At the elbow of a delta robot's arm, a cross piece carries two ball studs, one on each side. The forearm rods hang on the balls.

- The elbow head has an 18 mm cross bore through a body 60 mm wide. From 27 mm off the middle, on one side only, the bore opens to 24 mm.
- An M6 screw in the head, square to the bore, bears on the middle of the piece.
- Ball studs: M8, 14 mm below a 14 mm shoulder. The ball's centre is 15 mm beyond the shoulder.
- The balls must stand 110 mm apart, equally far from the head's middle.
- Each ball takes up to 300 N across the piece, reversing at every pick.
- The elbow is 255 mm from the shoulder and accelerates hard, so grams count.
- It works above open food cartons. 60 a year.

Balls 110 mm apart, each 15 mm beyond its shoulder, make the piece 80 mm long. It is pressed into the head with 0.06 mm of interference. A 22 mm collar at one end meets the step 27 mm off the middle, which centres the balls without measuring.

Each end has an M8 thread 16 mm deep, so the stud's shoulder seats before its tip. The 18 mm diameter leaves 5 mm of wall round the thread and a full seat for the 14 mm shoulder.

A ball's 300 N acts up to 28 mm outside the support, so 8.4 Nm. On the drilled section that is about 15 MPa. Strength would allow a weaker alloy; 7075-T6 is for the threads, which carry the studs' tightening. In steel the pin would weigh about 160 g instead of 57.

It is turned and tapped from both ends, then anodised.

The part in CadQuery (millimetres):

```python
"""Elbow pin."""

import cadquery as cq

PAIR = 110
CROSS_PIN_D = 18
PIN_COLLAR_D = 22
PIN_SEAT = 27
STUD_L = 15
STUD_THREAD = 14
LUG_W = PAIR - 2 * STUD_L
PITCH = {3: 0.5, 4: 0.7, 5: 0.8, 6: 1, 8: 1.25, 10: 1.5, 12: 1.75}
PRESS = 0.06


def disc(diameter, z0, z1):
    return cq.Workplane("XY", origin=(0, 0, z0)).circle(diameter / 2).extrude(z1 - z0)


def tapped(body, size, face, depth):
    """Blind threads, with the tap drill two pitches deeper."""
    drill = round(size - PITCH[size] + 0.001, 1)
    return (
        body.faces(face)
        .workplane(origin=(0, 0, 0))
        .cboreHole(drill, size, depth, depth + 2 * PITCH[size])
    )


part = disc(CROSS_PIN_D + PRESS, -LUG_W / 2, LUG_W / 2)  # pressed into the head, up to its collar
part = part.union(disc(PIN_COLLAR_D, -LUG_W / 2, -PIN_SEAT))
part = part.faces("<Z or >Z").edges().chamfer(0.8)
for end in ("<Z", ">Z"):
    part = tapped(part, 8, end, STUD_THREAD + 2)

result = part
```
